A glue valve with a round body, 18 mm in diameter, stands upright in front of a tool plate, its axis 24 mm from the plate. Behind it a fixed saddle, 36 mm wide and 9 mm high, holds the rear half of the body and ends 0.5 mm short of the axis. The saddle has two M3 threads, 12.5 mm to each side of the axis, at mid-height. We need the piece that holds the valve in the saddle from the front. The valve must come off forward with its hoses on, using one hex key. An air fitting's flat on the valve begins 5.5 mm above the saddle's mid-height, so stay below it. Sixty a year; glue gets on it and is wiped off with solvent.

A loose front half lets the valve come straight out with its fittings, which a closed ring wouldn't. It is a small 6061 block, milled and drilled in a jig, and anodised so that glue wipes off.

It matches the saddle, 36 wide and 9 high, which keeps it 1 mm below the air fitting's flat. The hollow has the valve's own 18 mm diameter. Its rear face stops 0.5 in front of the axis, so 1 mm stays open between the halves and the screws press on the valve instead of closing the joint.

Two 3.4 mm holes at 12.5 from the axis leave 1.8 mm of metal to the hollow and 3.8 to the ends. The block is 12.5 deep, with 4 mm in front of the valve, and its flat face gives the screw heads a seat within easy reach of the key.

The model, in build123d:

```python
"""Upper valve clamp: y is up from the tool plate's lower edge, z forward from the plate's face, and x = 0 on the valve's axis."""

from build123d import *

UP = (0, 0, 1)
BACK = (0, 1, 0)
SIDES = (-1, 1)
CUT = Mode.SUBTRACT
CLEAR = {3: 3.4, 4: 4.5, 5: 5.5, 6: 6.6, 8: 9, 12: 13.5}
VALVE_D = 18
VALVE_OUT = 24
HOLDER_H = 37
HOLDER_GAP = 1
HOLDER_SCREW_X = 12.5
UPPER_HOLDER = dict(wide=36, plate=(145, 215), ring=(145, 154), screws=185)


def on(way, points):
    """Places at the points, each with its z along way."""
    return [Plane(p, z_dir=way).location for p in points]


def on_z(points, z, way=UP):
    return on(way, [(x, y, z) for x, y in points])


def on_y(points, y, way):
    return on(way, [(x, y, z) for x, z in points])


def block(xs, ys, zs, mode=Mode.ADD):
    with Locations((min(xs), min(ys), min(zs))):
        Box(*(abs(b - a) for a, b in (xs, ys, zs)), align=Align.MIN, mode=mode)


def span(width, middle=0):
    return middle - width / 2, middle + width / 2


def rod(d, z0, z1, mode=Mode.ADD):
    with Locations((0, 0, (z0 + z1) / 2)):
        Cylinder(d / 2, abs(z1 - z0), mode=mode)


def drill(places, d, depth):
    with Locations(*places):
        rod(d, -depth, 0, CUT)


def beside_valve(*ys):
    return [(s * HOLDER_SCREW_X, y) for y in ys for s in SIDES]


def valve_clamp(wide, ring, **_):
    """The front half of a holder's ring: its screws draw it onto the valve."""
    with BuildPart() as clamp:
        block(span(wide), ring, (VALVE_OUT + HOLDER_GAP / 2, HOLDER_H))
        drill(on_y([(0, VALVE_OUT)], ring[1], BACK), VALVE_D, ring[1] - ring[0])
        drill(on_z(beside_valve(sum(ring) / 2), HOLDER_H), CLEAR[3], HOLDER_H - VALVE_OUT)
    return clamp.part


result = valve_clamp(**UPPER_HOLDER)
```
